Each rubber track on our robot is tensioned by pushing its idler axle along a slot in the side wall. This part is the fixed abutment for the pushing screw.

Datum: the wall's outer face and the axle's centre in its normal place. The screw is M6 × 90 with a lock nut. It runs parallel to the wall, 18 mm out from it and level with the axle, and its tip bears on the axle's 16 mm neck. The axle moves 7 mm away and 8 mm back. The abutment must stand between 50 and 90 mm from the axle's centre; the wheel passes 35 mm out from the wall.

The track pulls the axle back with 320 N, and twice that over a ridge. The wall is 3 mm aluminium, and its inside can't be reached with the lid on. Mud and water get everywhere here. 50 a year.

The push acts 18 mm off the wall, so the abutment is tipped as well as shoved: 640 N × 18 mm = 11.5 N·m on a ridge. A solid block takes that without bending, and at 50 a year it is simply sawn from flat steel bar, 15 × 36 × 25 mm, then drilled and tapped in a jig.

The M6 thread runs right through the 15 mm, two and a half diameters of steel thread for a screw that is turned often. It lies 18 mm up and leaves 4 mm of steel above it.

Two 5.5 mm holes take M5 screws from outside into nuts pressed into the wall beforehand. They sit 22 mm apart, one above and one below the jack screw, with 5 mm of metal between the holes. Tipping about the block's edge, 7.5 mm away, loads each screw with about 770 N, modest for M5.

Zinc plating protects it from the mud.

The part in OpenSCAD (millimetres):

```openscad
// Jack lug. It stands on the wall with z = 0; x = 0 is its own middle, 68.7 mm from the axle's centre, and y points up from the axle's level.

$fn = 96;

CLEAR_5 = 5.5;  // clearance hole
JACK_W = 15;
JACK_H = 36;
JACK_T = 25;
JACK_SCREWS = 22;
JACK_OUT = 18;
eps = 0.1;

module lug() {
    difference() {
        translate([-JACK_W / 2, -JACK_H / 2, 0])
            cube([JACK_W, JACK_H, JACK_T]);

        for (y = [-JACK_SCREWS / 2, JACK_SCREWS / 2])
            translate([0, y, -eps])
                cylinder(d = CLEAR_5, h = JACK_T + 2 * eps);

        translate([0, 0, JACK_OUT])
            rotate([0, 90, 0])
                cylinder(d = 6, h = JACK_W + 2 * eps, center = true);  // M6
    }
}

lug();
```
